The front bumper of a round floor robot has a separate upper half, through which infrared sensors look out. It also guides the bumper's motion. Origin: the bumper's own centre at rest, y rearward, heights from the floor.

- Lower half: outer radius 174.75 mm, top at 45, with a tongue 3 mm high between radii 172.6 and 173.5, to be joined permanently.
- Sensors: at 0°, ±30° and ±63° from ahead, looking out from height 48.2 up, just over that tongue; dock receivers straight ahead, below 74.
- Fixed shell: front deck at 85.2; behind it a raised top, flush at 87.5, whose front edge is at y -146.0. Side shoulders at y 0.3 on the rim.
- Guide slots right through that deck, which is 2.2 mm thick: 4.8 mm wide, at x ±55, from y -146 to -138.
- Motion: 4 mm back, and 1.2° of swing each way. The slots' ends stop the slide, with about 140 N in a hard knock.
- 60,000 a year.

It must pass infrared, look dark and take knocks, which points to tinted polycarbonate, injection moulded.

The wall is 2.4 mm thick and turns over a rounded edge of 8 mm into a 2.2 mm crown. The crown ends at radius 150.5, so it just clears the raised top after 4 mm of travel. Its underside slides 0.1 mm above the deck. At the foot the wall is rebated to fit outside the lower half's tongue, where it is bonded.

Two pegs of 4 mm hang into the slots. Each has 8 - 4 = 4 mm to slide, and 0.4 mm a side to let the bumper swing. With 70 N on each, about 1.2 mm below its root, a peg sees 70 x 1.2 / 6.3 = 13 MPa. Their tips taper to find the slots.

The mould parts along the diagonal of each end face, so each face is drafted both ways.

The model, in build123d:

```python
"""Bumper window. The bumper's upper half, in infrared-passing PC; its pegs slide and swing in the top shell's slots."""

from math import hypot, radians, tan
from build123d import *

SIDES = (1, -1)  # left, right
DRAFT = 0.6
BODY_R = 175
HEIGHT = 87.5
SEAM = 45
WALL = 2.2
EDGE_R = 8
SHOULDER_X = 165
CEILING = HEIGHT - WALL
SKIRT_R = BODY_R - 0.35  # what the draft leaves at the seam
BUMPER_END = -6.5
WINDOW_DIAGONAL = 2.6
CROWN_R = 150
LAP = 3
GUIDE_PEG = (55, -144)
GUIDE_D = 4


def poly(points):
    """A polygon; a third number rounds that corner."""
    with BuildSketch() as s:
        Polygon(*[p[:2] for p in points], align=None)
        for p in points:
            if len(p) > 2:
                fillet(s.vertices().sort_by_distance((*p[:2], 0))[0], p[2])
    return s.sketch


def drafted(outline, z0, z1, draft=DRAFT):
    """The outline at z0, drawn in by the draft on its way up or down to z1."""
    solids = []
    for face in outline.faces():
        solid = Solid.extrude(Pos(0, 0, z0) * face, (0, 0, z1 - z0))
        if draft:
            walls = [f for f in solid.faces() if abs(f.normal_at().Z) < 0.5]
            solid = solid.draft(walls, Plane.XY.offset(z0), draft if z1 > z0 else -draft)
        solids.append(solid)
    return solids


def block(outline, z0, z1, draft=DRAFT):
    return drafted(outline, z0, z1, draft)[0]


def turned(points):
    """A profile in (r, z), revolved about z."""
    return Solid.revolve((Plane.XZ * poly(points)).face(), 360, Axis.Z)


def both(*solids):
    return [*solids, *[s.mirror(Plane.YZ) for s in solids]]


def cut(solids):
    add(solids, mode=Mode.SUBTRACT)


def bumper_sector():
    y = BUMPER_END
    return poly([(-BODY_R - 4, y + 1), (-SHOULDER_X, y - 2.8), (SHOULDER_X, y - 2.8), (BODY_R + 4, y + 1), (BODY_R + 4, -200), (-BODY_R - 4, -200)])


def end_facets(base, z, inward, draft):
    """Half of each end face is drafted the other way, so that the mould parts along its diagonal and shuts at over 4 degrees.
    The face is drafted from base; its diagonal runs from the outer edge at the seam to z, where it lies so much further inward."""
    slope, lean, x = 3.8 / (BODY_R + 4 - SHOULDER_X), tan(radians(DRAFT)), SKIRT_R - 0.1
    y = BUMPER_END - 2.8 + slope * (x - SHOULDER_X) - (SEAM - base) * lean * hypot(1, slope)
    slope += 2.1 * lean * (z - SEAM) / inward
    return both(block(poly([(x - 4, y - 4 * slope), (x + 1, y + slope), (x + 1, y + 3), (x - 4, y + 3)]), SEAM, z, draft))


outer, inner, t = SKIRT_R + 0.1, SKIRT_R - 2.3, HEIGHT - CEILING
with BuildPart() as p:
    add(turned([(inner + 1.25, SEAM), (outer, SEAM), (outer - 0.5, HEIGHT, EDGE_R), (CROWN_R + 0.5, HEIGHT, 0.8), (CROWN_R + 0.5, CEILING), (inner - 0.5, CEILING, EDGE_R - t), (inner - 0.04, SEAM + LAP + 0.1), (inner + 1.2, SEAM + LAP + 0.1)]))
    add(block(bumper_sector(), SEAM - 1, HEIGHT + 1), mode=Mode.INTERSECT)
    cut(end_facets(SEAM - 1, HEIGHT - EDGE_R, WINDOW_DIAGONAL, DRAFT))
    add([Pos(s * GUIDE_PEG[0], GUIDE_PEG[1]) * turned([(0, CEILING), (GUIDE_D / 2, CEILING), (GUIDE_D / 2, CEILING - 2.6), (GUIDE_D / 2 - 0.5, CEILING - 4), (0, CEILING - 4)]) for s in SIDES])

result = p.part
```
